A hardened tube, ground to 3.98 mm, carries a helicopter's rotors and turns in ball bearings. Something on the tube must rest on the upper bearing and hold the rotors' weight, and must be adjustable along the tube to take out end play at assembly.

Measure from the bearing's top face, which is flush with its housing. The inner ring is 5 mm across at that face; the rest must not be touched. A fixed ring with a 9.4 mm bore surrounds the tube up to 2.2 mm. It has one radial groove for a key, 1.4 mm wide and centred at 1.8 mm. A swashplate tilts above, and within 4 mm of the axis it comes down to 3.6 mm.

The rotors weigh about 64 g, and a hard landing multiplies that by 22, to 14 N. Speed is up to 3,000 rpm in dry rooms. Yearly need: 100.

A plain ring with one set screw slides to any height and then locks, which is the adjustment asked for. I turn it from 6061 aluminium and anodise it.

The body is 8 mm across, so it turns inside the fixed ring with 0.7 mm all round. A nose 5 mm across and 0.3 mm high lifts the body off the housing and touches only the bearing's inner ring. The total height is 3.3 mm, which leaves 0.3 mm under the tilted swashplate.

The bore is 4 mm. The tube enters from the top, guided by the 0.1 mm chamfer on its own foot; the small lead-in at the nose only keeps a burr off the bearing. The M1.6 thread sits 1.8 mm above the bearing, in line with the key groove.

The tube is hard and has no flat here, so friction must hold. At 0.03 N m the screw presses with about 0.03 / (0.2 x 0.0016) = 94 N. With friction of 0.15 at the screw and on the opposite wall, that holds 28 N against the 14 N.

CAD program (CadQuery, mm):

```python
"""Mast collar."""

import cadquery as cq

LEAD_IN, FINE_LEAD_IN = 0.3, 0.2  # the second on thin walls
M16 = 1.6
NOSE_WALL = 0.5  # the nose touches only the bearing's inner ring
OUTER_D = 4
COLLAR_D, COLLAR_L, COLLAR_NOSE = 8, 3, 0.3


def bored(side, bore, lead_in):
    """The half section of a bush with that outside."""
    start, end = side[0][1], side[-1][1]
    return [(bore / 2, start + lead_in), (bore / 2 + lead_in, start), *side, (bore / 2, end)]


COLLAR_SIDE = [(OUTER_D / 2 + NOSE_WALL, 0), (OUTER_D / 2 + NOSE_WALL, COLLAR_NOSE), (COLLAR_D / 2, COLLAR_NOSE),
               (COLLAR_D / 2, COLLAR_NOSE + COLLAR_L - LEAD_IN), (COLLAR_D / 2 - LEAD_IN, COLLAR_NOSE + COLLAR_L)]

ring = (
    cq.Workplane("XZ")
    .polyline(bored(COLLAR_SIDE, OUTER_D, FINE_LEAD_IN))
    .close()
    .revolve(360, (0, 0, 0), (0, 1, 0))
)
screw_hole = (
    cq.Workplane("YZ", origin=(0, 0, COLLAR_NOSE + COLLAR_L / 2))
    .circle(M16 / 2)
    .extrude(COLLAR_D)
)

result = ring.cut(screw_hole)
```
